Each blade of a drone's rotor folds on one of these. At 2,900 rpm the blade pulls on it sideways with 8 kN.

Stack, from the underside of the aluminium blade holder at 0:

- Holder, 12 mm thick, with a reamed 12 mm hole and a recess 17 mm across and 2 mm deep below. The underside sits flat on the motor, so nothing may stand out.
- Plastic washer, 1 mm; blade eye, 16 mm thick, 12.15 mm bore; another 1 mm washer.
- Aluminium strap, 4 mm, reamed 12 mm, which ties it to its twin and must slide freely.
- Disc spring, 12.2 mm bore, which gives 500 N when it is 1.15 mm high.
- M6 screw, 8.4 mm of thread, with an 18 mm washer that presses on the spring.

The part must set that spring height by itself, with no adjusting. Rain and chemical mist. Yearly need: 8,000.

Holder and strap support the pin on both sides of the blade, 18 mm apart. With the pull taken at mid-span, a 12 mm pin sees 8,000 x 18 / 4 / 168 = 214 MPa. The load comes back with every flight, so I turn it from tempered 42CrMo4 bar and zinc plate it.

The end lies 35.15 mm up, which is holder, washers, eye, strap and 1.15 mm of spring. The screw tightens hard on that end, and the spring gets its height without a torque setting.

The first 9.5 mm above the head are 0.03 mm oversize and pressed into the holder. Above, the pin is 11.96 mm, so blade and strap slide. The 16 mm head lies in the recess, 0.2 mm below the holder's face, and keeps the pin from being drawn through. The M6 thread is 10 mm deep and its drilled hole ends above mid-span, where bending is greatest. All diameters and the thread are made in one chucking.

CAD program (build123d, mm):

```python
"""Blade pin. Pressed through the holder from below, 0.03 tight; its end sets the disc spring's height."""

import math
from build123d import *

Z = Vector(0, 0, 1)
CUT = Mode.SUBTRACT
PITCH = {3: 0.5, 4: 0.7, 5: 0.8, 6: 1, 8: 1.25, 10: 1, 30: 2, 104: 4}  # thread pitch by diameter; this pin uses M6 x 1


def tan(angle):
    return math.tan(math.radians(angle))


def hole(at, way, d, depth, kind="drill", pitch=None):
    """A machined hole: kind is drill, ream, tap (through) or blind (tapped)."""
    return dict(at=Vector(at), way=Vector(way), d=d, depth=depth, kind=kind, pitch=pitch or PITCH.get(d))


HOLDER_T = 12
EYE_T = 16
WASHER_T = 1
STRAP_T = 4
STRAP_Z = HOLDER_T + EYE_T + 2 * WASHER_T
BLADE_PIN, BLADE_PIN_HEAD, BLADE_PIN_HEAD_T, BLADE_BOLT = 12, 16, 2, 6
SPRING_H = 1.15
BLADE_PIN_L = STRAP_Z + STRAP_T + SPRING_H


def outline(corners, plane=Plane.XY):
    """A sketch through corners (u, v), or (u, v, radius) where rounded."""
    with BuildSketch(mode=Mode.PRIVATE) as sketch:
        Polygon(*[c[:2] for c in corners], align=None)
        for corner in corners:
            if len(corner) > 2:
                fillet(sketch.vertices().sort_by_distance((*corner[:2], 0))[0], corner[2])
    face = sketch.sketch.face()
    return plane * (face if face.normal_at().Z > 0 else -face)


def boss(d, at, way, length, draft=0, mode=Mode.ADD):
    """A round boss or pocket that narrows by its draft."""
    plane = Plane(at, z_dir=way)
    add(Solid.make_cone(d / 2, d / 2 - length * tan(draft), length, plane) if draft else Solid.make_cylinder(d / 2, length, plane), mode=mode)


def turned(profile, place=Location(), mode=Mode.ADD):
    """A profile of (radius, z) revolved about z."""
    add(place * Solid.revolve(outline(profile, Plane.XZ), 360, Axis.Z), mode=mode)


def drill(holes):
    for h in holes:
        boss(h["d"], h["at"], h["way"], h["depth"], mode=CUT)
        if h["kind"] == "blind":
            boss(h["d"] - h["pitch"], h["at"], h["way"], h["depth"] + 2 * h["pitch"], mode=CUT)


seat, journal = BLADE_PIN / 2 + 0.015, BLADE_PIN / 2 - 0.02
with BuildPart() as pin:
    turned([(0, 0.2), (BLADE_PIN_HEAD / 2, 0.2), (BLADE_PIN_HEAD / 2, BLADE_PIN_HEAD_T), (seat, BLADE_PIN_HEAD_T), (seat, HOLDER_T - 0.5), (journal, HOLDER_T),
            (journal, BLADE_PIN_L - 0.3), (journal - 0.3, BLADE_PIN_L), (0, BLADE_PIN_L)])
    drill([hole((0, 0, BLADE_PIN_L), -Z, BLADE_BOLT, 10, "blind")])

result = pin.part
```
